Design the wheel that moves air round the chamber of a cell culture incubator. It sits on a motor shaft at the top of a flat duct, draws air in from the front and throws it outward into the duct.

- Shaft: 6 mm, with a flat 2.5 mm from its axis over the last 12 mm. The flat ends at a shoulder, which is the datum.
- The chamber's back wall is 4 mm behind the datum, and the motor's nose 1 mm behind it.
- The duct's front is 36 mm ahead of the datum, with a 60 mm air inlet on the shaft's axis. The duct's top is 62 mm above the axis.
- A spring band, 11 mm inside and 5 mm wide, is supplied to hold the wheel.
- Motor: 24 V, 3 W.
- Staff pull the wheel off by hand and autoclave it at 121 °C. In use it meets up to 50 °C, over 90% humidity, peroxide vapour and the light of a 4 W UV-C lamp, which burns in the duct 410 mm below the shaft's axis.
- Quantity: 2,000 a year.

The autoclave decides the material. Polypropylene keeps its shape at 121 °C, takes up no water and stands peroxide. But UV-C makes plain polypropylene brittle, and the lamp shines straight up the duct at the blades. So the wheel must be moulded in a heat-stabilised black grade with 2 to 2.5% of fine carbon black, which stops the light close to the surface. Its life under the lamp is to be tested. The wheel is injection moulded in one piece.

A 90 mm disc, 2 mm thick, carries twelve straight radial blades, 26 mm high. They run from 24 to 44 mm radius, so air from the 60 mm inlet enters at their inner ends and leaves at the rim. Their tips stand 28 mm from the datum, 8 mm short of the duct's front. Straight blades with 0.6° of draft leave the mould without slides. At 1.9 mm they are close to the disc in thickness, which keeps shrinkage even.

The 5.96 mm bore grips the 6 mm shaft lightly, and its flat carries the torque. Plastic creeps under a steady squeeze, more so when it is hot, and a plain press fit would slacken. So the hub is slit 7 mm deep, and its outside is about 11 mm for the spring band, which goes on closing it. The grip after autoclaving is to be tested.

CAD program (build123d, mm):

```python
"""Fan wheel."""

from build123d import *

FAN_R = 45
FAN_HUB = 10
BOTTOM = (Align.CENTER, Align.CENTER, Align.MIN)


def root_edges(p):
    """Where a form meets the slab that it stands on."""
    return p.faces().filter_by(Plane.XY).sort_by(Axis.Z)[1].inner_wires().edges()


with BuildPart() as p:
    Cylinder(FAN_R, 2, align=BOTTOM)
    with BuildSketch(Plane.XY.offset(2)):
        with PolarLocations(34, 12):
            RectangleRounded(20, 1.9, 0.7)
    extrude(amount=26, taper=0.6)
    Cone(5.6, 5.5, FAN_HUB, align=BOTTOM)
    fillet(root_edges(p), 0.6)
    with BuildSketch():
        Circle(2.98)
        with Locations((0, 4)):
            Rectangle(6, 3, mode=Mode.SUBTRACT)
    extrude(amount=FAN_HUB, mode=Mode.SUBTRACT)
    with BuildSketch(Plane.XY.offset(FAN_HUB)):  # slit, so that the clip keeps the grip as the plastic creeps
        Rectangle(14, 1.6)
    extrude(amount=3 - FAN_HUB, taper=1, mode=Mode.SUBTRACT)

result = p.part
```
